- Anchors the mains cord under a toaster's base and covers the place where its cores go in.
- Datum: the base's flat underside, midway between two pilot holes for 2.9 mm screws, 18 mm apart across the cord.
- Cord: round, 6.8 mm, PVC. It leaves straight to the rear.
- Its cores rise through a 6.8 mm hole in the base, 8 mm forward of the datum.
- The counter is 11 mm below the underside.
- A foot, 19 mm wide, has its centre 24 mm to one side and 7 mm to the rear.
- The cord may be pulled with 60 N, 25 times, and twisted with 0.25 N·m, without slipping.
- Live cores lie behind it, so it must insulate and not feed a flame.
- Yearly need: 100,000, for a damp worktop.

The clamp must keep squeezing for years, and a soft plastic would creep and let go. I mould it in flame-retardant PBT with 30 % glass.

It is a trough with 2 mm walls, 8.8 mm deep, which leaves 2.2 mm above the counter. The channel inside is 7.2 mm wide and 6.8 mm deep, open to the rear and closed in front, so that it covers the core hole. Across its floor, in line with the screws, stands a rib 1.5 mm wide and 1.4 mm high. It presses the sheath from 6.8 to 5.4 mm, and the screws pull exactly where the grip is needed. Whether that holds 60 N has to be tested.

Two ears, 2 mm thick with 3.3 mm holes, reach 13 mm to each side and stay clear of the foot. All of it draws straight out of the mould, as the channel opens toward the base. The lower edges are rounded.

CAD program (CadQuery, mm):

```python
"""Cord clamp. Screwed under the base: it covers the cores, and its rib squeezes the sheath where the cord runs straight out to the rear."""

import cadquery as cq

PLASTIC, DRAFT, RIB = 2, 1, 1.5
CLEAR = 3.3
CORD_Y = 45
CORD_HOLE = 37
CORD_D = 6.8
CORD_EARS = 9
CLAMP_ENDS = (CORD_HOLE - CORD_Y - CORD_D / 2 - PLASTIC, 13)


def cord_channel():
    """The room for the cord in its clamp, open to the rear."""
    return (
        cq.Workplane("XY")
        .center(0, CLAMP_ENDS[0] + PLASTIC)
        .rect(CORD_D + 0.4, CLAMP_ENDS[1] - CLAMP_ENDS[0], centered=(True, False))
        .extrude(-CORD_D, taper=DRAFT)
        .faces("<Z")
        .edges("<X or >X")
        .fillet(2.5)
    )


ears = (
    cq.Workplane("XY")
    .slot2D(2 * CORD_EARS + 8, 8)
    .pushPoints([(-CORD_EARS, 0), (CORD_EARS, 0)])
    .circle(CLEAR / 2)
    .extrude(-PLASTIC)
)

rib = cq.Workplane("XY", origin=(0, 0, -CORD_D)).box(CORD_D, RIB, 1.4, centered=(True, True, False))

clamp = (
    cq.Workplane("XY")
    .center(0, sum(CLAMP_ENDS) / 2)
    .rect(CORD_D + 0.4 + 2 * PLASTIC, CLAMP_ENDS[1] - CLAMP_ENDS[0])
    .extrude(-(CORD_D + PLASTIC), taper=DRAFT)
    .faces("<Z")
    .edges("<X or >X")
    .fillet(4.5)
    .union(ears)
    .cut(cord_channel())
    .union(rib)
)

result = clamp
```
